- This plate closes one side of a tracked robot's hull and carries all the wheels of that side, overhung.
- Datum: floor level under the hull's middle; x forward, y up.
- Tub to close: 800 long, from y 40 to 228, lower corners rounded to 6 outside.
- Six axle bosses with 20 mm spigots: x -216, -108, 0, 108, 216 at y 58.7, and x -54 at y 141.5.
- Drive bearing housing at (-345, 102): nose 61.92 mm, four M8 screws on a circle of 80, the first straight ahead.
- Idler axle, 20 mm, at (354.7, 102). It slides 17 back and 8 forward, and the wall has to stop it at both ends.
- Loads, 54 mm outboard of the outer face: 1,200 N on any one boss, 1,600 N on the housing, 2,400 N on the idler axle.
- Needed: 100 a year, left and right.

Every wheel load reaches this plate as a bending moment, up to 2,400 × 54 = 130 N m at the idler. I use 5 mm S355. Plate bending stress falls with the square of thickness, so 3 mm would see 2.8 times as much.

The outline and all openings are laser cut in one pass, with no bends. Since every feature goes straight through, the same piece serves left and right.

Boss holes are 20.3 mm and the housing hole 62.3, which allows for the cut's tolerance but still locates the parts. The M8 holes are 9 mm. The idler slot is 45 × 20.4 mm: 25 of travel plus the 20 mm shank, so its round ends are the stops. Below the road-wheel holes 8.5 mm of plate remains. The lower corners have a 6 mm radius, to lie flush with the tub for welding.

CAD program (OpenSCAD, mm):

```openscad
// Side wall. Lies flat; its Y is the height above the ground.

$fn = 96;

HULL_L = 800;
HEIGHT = 231;
GROUND_CLEARANCE = 40;
SHEET = 3;
BEND_R = 3;
WALL = 5;
RIM_Z = HEIGHT - SHEET;
CLEAR_M8 = 9;  // ISO 273 clearance hole, medium
CUT_PLAY = 0.3;  // on the diameter of a laser-cut pilot hole
SECTIONS = 48;
TRACK_PITCH = 40;
CARCASS = 6.7;
TREAD_H = 12;
TRACK_T = CARCASS + TREAD_H;
CORD_DEPTH = CARCASS / 2;
SPROCKET_X = -345;
AXIS_Z = 102;
WHEEL_D = 159;
PITCH_D = WHEEL_D + 2 * CORD_DEPTH;
IDLER_X = SPROCKET_X + round((SECTIONS * TRACK_PITCH - PI * PITCH_D) / 2 * 10) / 10;
ROLLER_D = 80;
ROAD_WHEELS = 5;
ROAD_PITCH = 108;
CARRIER_X = -54;
ROLLERS = [
    for (k = [0 : ROAD_WHEELS - 1])
        [(k - floor(ROAD_WHEELS / 2)) * ROAD_PITCH, TRACK_T + ROLLER_D / 2],
    [CARRIER_X, AXIS_Z + (WHEEL_D - ROLLER_D) / 2]
];
BOSS_SPIGOT_D = 20;
IDLER_SHANK_D = 20;
TENSION_RANGE = [-17, 8];  // back to fit a track, forward for one that has grown by 0.8%
SLOT_W = 20.4;
NOSE_D = 62;
HOUSING_CIRCLE = 80;
HOUSING_HOLES = 4;

eps = 0.01;

// Plate with its two lower corners rounded.
module outline() {
    r = BEND_R + SHEET;
    hull() {
        for (x = [-1, 1] * (HULL_L / 2 - r))
            translate([x, GROUND_CLEARANCE + r])
                circle(r);
        translate([-HULL_L / 2, GROUND_CLEARANCE + r])
            square([HULL_L, RIM_Z - GROUND_CLEARANCE - r]);
    }
}

// Slot along X, centred, length over its round ends.
module slot(length, width) {
    hull()
        for (x = [-1, 1] * (length - width) / 2)
            translate([x, 0])
                circle(d = width);
}

module openings() {
    for (p = ROLLERS)
        translate(p)
            circle(d = BOSS_SPIGOT_D + CUT_PLAY);

    translate([SPROCKET_X, AXIS_Z]) {
        circle(d = NOSE_D + CUT_PLAY);
        for (k = [0 : HOUSING_HOLES - 1])
            rotate(360 * k / HOUSING_HOLES)
                translate([HOUSING_CIRCLE / 2, 0])
                    circle(d = CLEAR_M8);
    }

    back = TENSION_RANGE[0];
    forward = TENSION_RANGE[1];
    translate([IDLER_X + (back + forward) / 2, AXIS_Z])
        slot(forward - back + IDLER_SHANK_D, SLOT_W);
}

module wall() {
    difference() {
        linear_extrude(WALL)
            outline();
        translate([0, 0, -eps])
            linear_extrude(WALL + 2 * eps)
                openings();
    }
}

wall();
```
